The main compartment of a child's jewellery box has bare boards, and the catch's fixings show inside the front. This piece covers them and gives jewellery a soft surface.

Requirements, measured from the compartment floor and from the face of the ledge at its back:
- side walls 159 mm apart;
- front board 82 mm from the ledge, with flat metal prongs standing 0.5 mm out of it;
- rim 58 mm above the floor; nothing may stand above it, as the lid shuts there;
- the ledge is already covered and stays visible;
- it drops in from above after the boards are glued, and a divider and ring holder are glued on it afterwards;
- soft to the touch, light and very cheap;
- 50,000 a year.

Only the floor, two sides and front need covering, so one folded sheet does it. I use 1 mm flocked card, cut with a steel-rule die, creased and glued in.

The floor panel is 155 x 79.4 mm. Each fold has a 1 mm inside radius, one card thickness, so the flock and card don't crack. Folded up, the piece is 159 mm across the outside and rests against both side boards. From the ledge it reaches 81.4 mm, which leaves 0.6 mm before the front board for the 0.5 mm prongs.

The walls end 57 mm above the floor, 1 mm below the rim, so the lid never lands on card. There are no glue tabs at the corners. The three walls are separate flaps with a small gap between them, and the boards behind hold them upright.

The model, in OpenSCAD:

```openscad
// Tray liner.

$fn = 96;
eps = 0.01;

WIDTH = 165;
DEPTH = 115;
HEIGHT = 123;
BOARD = 3;
OPENING = 28;
DECKS = [for (k = [0:2]) k * (BOARD + OPENING)];  // undersides of bottom, shelf and compartment floor
INSIDE = WIDTH - 2 * BOARD;
REAR = DEPTH / 2 - BOARD;
FLOOR = DECKS[2] + BOARD;
CARD = 1;
LEDGE = 27;
TRAY_FRONT = -REAR + 0.6;  // the front leaves room for the clinched prongs
TRAY_BACK = REAR - LEDGE;

// Points of an arc about c, from angle a0 to a1.
function arc(c, r, a0, a1, n = $fn / 4) =
    [for (i = [0:n]) let (a = a0 + (a1 - a0) * i / n) c + r * [cos(a), sin(a)]];

// Quarter bend and upright leg; the profile's x points outward and its y up.
// A tab of eps reaches into the floor.
module flange(width, t, radius, length) {
    outer = t + radius;
    linear_extrude(width, center = true)
        polygon(concat(
            [[-eps, 0]],
            arc([0, outer], outer, -90, 0),
            [[outer, outer + length], [radius, outer + length]],
            arc([0, outer], radius, 0, -90),
            [[-eps, t]]
        ));
}

// Floor, sides and front of the compartment; its origin lies at the foot of the ledge.
module tray_liner_sheet() {
    width = INSIDE - 4 * CARD;
    depth = TRAY_BACK - TRAY_FRONT - 2 * CARD;
    wall = HEIGHT - FLOOR - 3 * CARD;

    module side()
        translate([width / 2, -depth / 2, 0])
            rotate([90, 0, 0])
                flange(depth, CARD, CARD, wall);

    union() {
        // floor
        translate([0, -depth / 2, 0])
            linear_extrude(CARD)
                square([width, depth], center = true);

        side();
        mirror([1, 0, 0]) side();

        // front
        translate([0, -depth, 0])
            rotate([90, 0, -90])
                flange(width, CARD, CARD, wall);
    }
}

tray_liner_sheet();
```
